In each wheel motor of a pipe crawler, one part joins the spinning rotor to the wheel and passes through the water seals. Measured outward from the crawler's mid-plane, it runs in two bearings of 10 mm bore at 5 to 10 and 20 to 25 mm, carries a rotor ring of 45 mm bore and 48 mm outside diameter that ends at 26.5, clears a wall at 28.5 with a 14 mm hole, and turns in two 12 mm lip seals between 29.5 and 35.5. The wheel has an 8 mm hexagonal hole from 37 to 42 and is held by an M5 screw with a washer; it may bring 56 N at 60 mm and 0.7 N m, in gritty water, and the maker builds 1,200 a year.

This shaft stands in dirty water, so I choose 303 stainless and turn journal and rotor seat in one chucking. It isn't hardened, so its wear under the lip seals is to be tested. The journal is 10.008 mm, a light press in the inner rings, with a circlip groove behind the inner bearing. A flange 48 mm across with a 44.95 mm spigot centres the rotor and leaves room for adhesive.

The 12 mm seal land is plunge-ground last, because a spiral tool mark would pump water under the lips. A cone of about 24 degrees leads the seals on. The hexagon lies inside that cone, so its corners never touch a lip.

The hexagon is 7.94 mm across flats and ends 0.2 mm short of the wheel's face, so the M5 screw clamps the wheel and not the shaft. With 56 N at 60 mm, bending stays below 30 MPa, even at the drilled hexagon.

The model, in build123d:

```python
"""Output hub."""

import math
from build123d import *

X, Y, Z = Vector(1, 0, 0), Vector(0, 1, 0), Vector(0, 0, 1)
BASE = (Align.CENTER, Align.CENTER, Align.MIN)
LEAD_IN = 0.4  # chamfer on seats and spigots
SLIP = 0.015
BOND = 0.025
JOURNAL_PRESS = 0.008
PITCH = {1.6: 0.35, 2: 0.4, 3: 0.5, 4: 0.7, 5: 0.8, 6: 1}  # ISO coarse threads
CAN_WALL = 28.5
STUB_END = 25
ROTOR_R = 24
ROTOR_IN = 22.5
ROTOR_END = 26.5
HUB_BEARING, HUB_BEARINGS_Z, HUB_SEAL = (10, 19, 5), (5, 20), (12, 19, 3)  # 6800; two seals back to back, one against the water and one against the gas fill
DRIVE_HEX = 8
HEX_Z = 37
HUB_FACE = 42
LAND_LEAD = (1.6, 0.7)  # length and depth of the 24 degree cone that leads the seals' lips onto the ground land; the hexagon lies inside it


def place(at, way=Z, x=None):
    """The frame at a point whose z points along way."""
    way = Vector(way)
    return Location(Plane(Vector(at), x if x is not None else (Y if abs(way.normalized().X) > 0.9 else X), way))


def outline(points, plane=Plane.XZ):
    """A closed sketch; a third number rounds that corner."""
    with BuildSketch(plane) as sketch:
        with BuildLine():
            Polyline(*[p[:2] for p in points], close=True)
        make_face()
        for p in points:
            if len(p) > 2:
                fillet(sketch.vertices().sort_by_distance((p[0], p[1], 0))[0], p[2])
    return sketch.sketch


def bore(at, way, d, deep, lead_in=0.0):
    """A flat-bottomed or through hole."""
    with Locations(place(at, way)):
        Cylinder(d / 2, deep, align=BASE, mode=Mode.SUBTRACT)
        if lead_in:
            Cone(d / 2 + lead_in, d / 2, lead_in, align=BASE, mode=Mode.SUBTRACT)


def drilled(at, way, d, deep):
    """A blind hole that ends in the drill's point."""
    bore(at, way, d, deep)
    with Locations(place(Vector(at) + Vector(way) * deep, way)):
        Cone(d / 2, 0, 0.3 * d, align=BASE, mode=Mode.SUBTRACT)


def tapped(at, way, m, deep):
    """A blind thread, with its core hole two pitches deeper."""
    bore(at, way, m, deep)
    drilled(at, way, m - PITCH[m], deep + 2 * PITCH[m])


def notch(r, z, deep, wide):
    """The four corners of a groove in a turned outline, with z rising."""
    return [(r, z - wide / 2), (r - deep, z - wide / 2), (r - deep, z + wide / 2), (r, z + wide / 2)]


shaft, land, end, spigot = (HUB_BEARING[0] + JOURNAL_PRESS) / 2, HUB_SEAL[0] / 2, HUB_FACE - 0.2, ROTOR_IN - BOND
corner = round(DRIVE_HEX / math.sqrt(3), 1)
with BuildPart() as hub:
    revolve(outline([(0, 2.5), (shaft - LEAD_IN, 2.5), (shaft, 2.5 + LEAD_IN), *notch(shaft, HUB_BEARINGS_Z[0] - 0.55, 0.2, 1.1), (shaft, STUB_END), (6.2, STUB_END), (6.2, STUB_END + 0.5), (spigot, STUB_END + 0.5),
                     (spigot, ROTOR_END), (ROTOR_R, ROTOR_END), (ROTOR_R, CAN_WALL - 0.5), (land, CAN_WALL - 0.5), (land, HEX_Z - LAND_LEAD[0]), (land - LAND_LEAD[1], HEX_Z),
                     (corner, HEX_Z), (corner, end - LEAD_IN), (corner - LEAD_IN, end), (0, end)]), Axis.Z)
    with BuildSketch(Plane.XY.offset(HEX_Z)):  # the hexagon drives the wheel
        Circle(land + 1)
        RegularPolygon(DRIVE_HEX / 2 - 2 * SLIP, 6, major_radius=False, mode=Mode.SUBTRACT)
    extrude(amount=end - HEX_Z, mode=Mode.SUBTRACT)
    tapped((0, 0, end), -Z, 5, 10)

result = hub.part
```
